Motors travel with a ground shaft end that must arrive without knocks or dirt. A guard is wanted that goes on by hand at the end of the line and comes off by hand at the customer's.
- Shaft: 22 mm across and 47 mm long from its tip, with a 1 mm chamfer.
- Key: fitted, 8 mm wide, from the tip to 36 mm, its top 14 mm from the axis.
- Behind the 47 mm the shaft steps up to 28 mm and enters an oil seal, whose face lies 49 mm from the tip. The guard should shield the lip but not press on the seal.
- It must stay on when the motor is tipped or shaken, and leave no mark.
- 20,000 a year.

A soft skin is enough against knocks, and LDPE stretches, does not scratch ground steel and moulds well with a wall of about 1 mm. The hole follows the shaft with its key in place, so the key travels fitted.

If the whole length gripped, nobody could pull the sleeve off. So only the last 2.5 mm at the closed end is tight, 0.4 mm smaller than the shaft across. The rest has play, which grows from 0.1 mm at that band to 0.6 mm at the mouth. That taper is also the draft that lets the sleeve off its core.

At the mouth a brim flares out to 42 mm. It starts 0.5 mm outside the 28 mm step, leans toward the seal and ends 48.4 mm from the tip, 0.6 mm short of the seal's face. It shades the lip and gives the fingers an edge to pull. A 1.5 mm blend joins it to the tube.

The model, in CadQuery:

```python
"""Shipping sleeve. From the shaft's tip; a short tight band at the closed end holds it on."""

import math

import cadquery as cq

SHAFT_D = 21.99
SHAFT_USABLE = 47
KEY_W = 8
KEY_H = 7
KEY_DEPTH = 4
TRACK_D = 28
SLEEVE_WALL, SLEEVE_PLAY, SLEEVE_END, SLEEVE_GRIP, SLEEVE_TIGHT, SLEEVE_DRAFT = 1, 0.6, 1.3, 2.5, 0.2, 0.7
SLEEVE_BRIM_D, SLEEVE_BRIM_T, SLEEVE_BRIM_RISE, SLEEVE_BLEND, SLEEVE_END_R = 42, 1.2, 1.7, 1.5, 0.8


def downward(z):
    return cq.Plane(origin=(0, 0, z), xDir=(1, 0, 0), normal=(0, 0, -1))


def keyhole(plane, grow, height, taper=0):
    """The shaft's end with its key, extruded from plane with sides that lean in by taper."""
    reach = SHAFT_D / 2 - KEY_DEPTH + KEY_H + max(grow, 0.1)
    key = (
        cq.Sketch()
        .rect(reach, KEY_W + 2 * max(grow, 0.05))
        .vertices()
        .fillet(max(grow, 0.1) * 0.8 + 0.2)
    )
    shaft = cq.Workplane(plane).circle(SHAFT_D / 2 + grow).extrude(height, taper=taper)
    return shaft.union(
        cq.Workplane(plane).center(reach / 2, 0).placeSketch(key).extrude(height, taper=taper)
    )


mouth, knee, rim = SHAFT_USABLE - 0.3, TRACK_D / 2 + 0.5, SLEEVE_BRIM_D / 2

tube = (
    keyhole(downward(mouth - 0.5), SLEEVE_PLAY + SLEEVE_WALL, mouth - 0.5 + SLEEVE_END, SLEEVE_DRAFT)
    .faces("<Z")
    .edges()
    .fillet(SLEEVE_END_R)
)

under = [(SHAFT_D / 2, mouth), (knee, mouth), (rim, mouth + SLEEVE_BRIM_RISE)]
brim = (
    cq.Workplane("XZ")
    .polyline(under + [(r, z - SLEEVE_BRIM_T) for r, z in reversed(under)])
    .close()
    .revolve(360, (0, 0), (0, 1))
)

# the blend from tube to brim
tube_r, brim_z = SHAFT_D / 2 + SLEEVE_PLAY + SLEEVE_WALL, mouth - SLEEVE_BRIM_T
blend_r = tube_r + SLEEVE_BLEND - 0.1
bulge = SLEEVE_BLEND * math.sqrt(0.5)
blend = (
    cq.Workplane("XZ")
    .moveTo(0, brim_z - SLEEVE_BLEND)
    .lineTo(blend_r - SLEEVE_BLEND, brim_z - SLEEVE_BLEND)
    .threePointArc((blend_r - bulge, brim_z - SLEEVE_BLEND + bulge), (blend_r, brim_z))
    .lineTo(0, brim_z)
    .close()
    .revolve(360, (0, 0), (0, 1))
)

result = (
    tube.union(brim)
    .union(blend)
    .cut(keyhole(downward(SHAFT_USABLE + 1), SLEEVE_PLAY + 0.05, SHAFT_USABLE + 1 - SLEEVE_GRIP, SLEEVE_DRAFT))
    .cut(keyhole("XY", -SLEEVE_TIGHT, SLEEVE_GRIP))
)
```
